Design the pressure tube of the cylinder that closes a timber grapple. All lengths run from the cylinder's base pin along its axis.

- Piston: for an 80 mm bore, travelling between 50 and 356 mm.
- Base cap: its spigot is 79.8 mm across and reaches from 40 to 50 mm.
- Gland: M85 × 2 male thread from 382 to 398 mm, and a head that seats at 402 mm. Its O-ring seals in the 80 mm bore between 367 and 374 mm.
- Oil enters at 64 mm from below, and at 361 mm at 55° from the top, to the left as seen from the base pin. A threaded boss sits outside at each place.
- Pressure: 20 MPa. At full stroke the piston pushes the gland with 100 kN.
- The tube moves between two levers 106 mm apart.
- Knocks from branches, mud and wet.
- 400 a year.

The gland's thread sets the wall more than the pressure does. I take S355 cylinder tube, 95 mm outside and 80 mm inside. At 20 MPa the 7.5 mm wall sees 20 × 80/(2 × 7.5) = 107 MPa round the bore. At the thread's relief, 85.6 mm across, 4.7 mm of wall remains: 1,333 mm² for the 100 kN, or 75 MPa. The tube passes between the levers with 11 mm to share.

S355 welds well, which the cap and port bosses need. The base end is bevelled 4 mm back down to a 1 mm root, as half of a V seam whose root fuses onto the cap's spigot.

The bosses are welded on first. Only then is the tube drilled with its two 10 mm ports, threaded and honed, so that weld heat doesn't spoil the finished bore there. The cap goes on last. At the port at 361 mm, a sharp inner edge could cut the piston's seal as it slides past on its way in. That edge is therefore rounded by 0.5 mm before the bore is honed. The rounding ends at 366.5 mm, 0.5 mm short of where the gland's O-ring seals.

A cone from 80 to 83 mm, just inside the thread, leads the gland's O-ring into the bore. The outside stays as the tube comes, but for its turned ends, and is painted.

CAD program (CadQuery, mm):

```python
"""Barrel, stood on end: z runs along its axis from the base pin, and x points to its top as fitted."""

import math

import cadquery as cq

STROKE = 250
BORE = 80
BARREL_D = 95
BARREL_START = 40
BARREL_END = 402
PISTON_FACE = 106
GLAND_NOSE = PISTON_FACE + STROKE
GLAND_THREAD = 85
FINE_PITCH = 2
GLAND_THREAD_AT = (382, 398)
ROOT_D, BEVEL = BORE + 2, 4
BARREL_OUTSIDE = [(ROOT_D, BARREL_START), (BARREL_D, BARREL_START + BEVEL), (BARREL_D, BARREL_END - 0.5), (BARREL_D - 1, BARREL_END)]
BARREL_RELIEF = (GLAND_THREAD + 0.6, GLAND_THREAD_AT[0] - 4, 4)
BARREL_INSIDE = [(BORE, BARREL_START), (BORE, BARREL_RELIEF[1] - 3), (GLAND_THREAD - FINE_PITCH, BARREL_RELIEF[1]), (GLAND_THREAD, BARREL_RELIEF[1]),
                 (GLAND_THREAD, BARREL_END - 0.5), (GLAND_THREAD + 1, BARREL_END)]
PORTS, PORT_HOLE = [(64, 180), (GLAND_NOSE + 5, -55)], 10
PORT_EDGE_R = 0.5           # the piston's seal slides over the second port's inner edge as the piston is fitted


def half_section(outside, inside):
    """Half the section of a turned piece, between two outlines of (diameter, z)."""
    return cq.Workplane("XZ").polyline([(d / 2, z) for d, z in outside + inside[::-1]]).close()


def port_place(port, radius):
    """A point on a port's axis."""
    at, clock = port
    angle = math.radians(clock)
    return (radius * math.cos(angle), radius * math.sin(angle), at)


barrel = half_section(BARREL_OUTSIDE, BARREL_INSIDE).revolve(360, (0, 0, 0), (0, 1, 0))

relief_d, relief_z, relief_width = BARREL_RELIEF
barrel = barrel.cut(cq.Workplane("XY", origin=(0, 0, relief_z)).circle(relief_d / 2).extrude(relief_width))

for at, clock in PORTS:
    hole = cq.Workplane("YZ", origin=(0, 0, at)).circle(PORT_HOLE / 2).extrude(BARREL_D)
    barrel = barrel.cut(hole.rotate((0, 0, 0), (0, 0, 1), clock))

barrel = barrel.edges(cq.selectors.NearestToPointSelector(port_place(PORTS[1], BORE / 2))).fillet(PORT_EDGE_R)

result = barrel
```
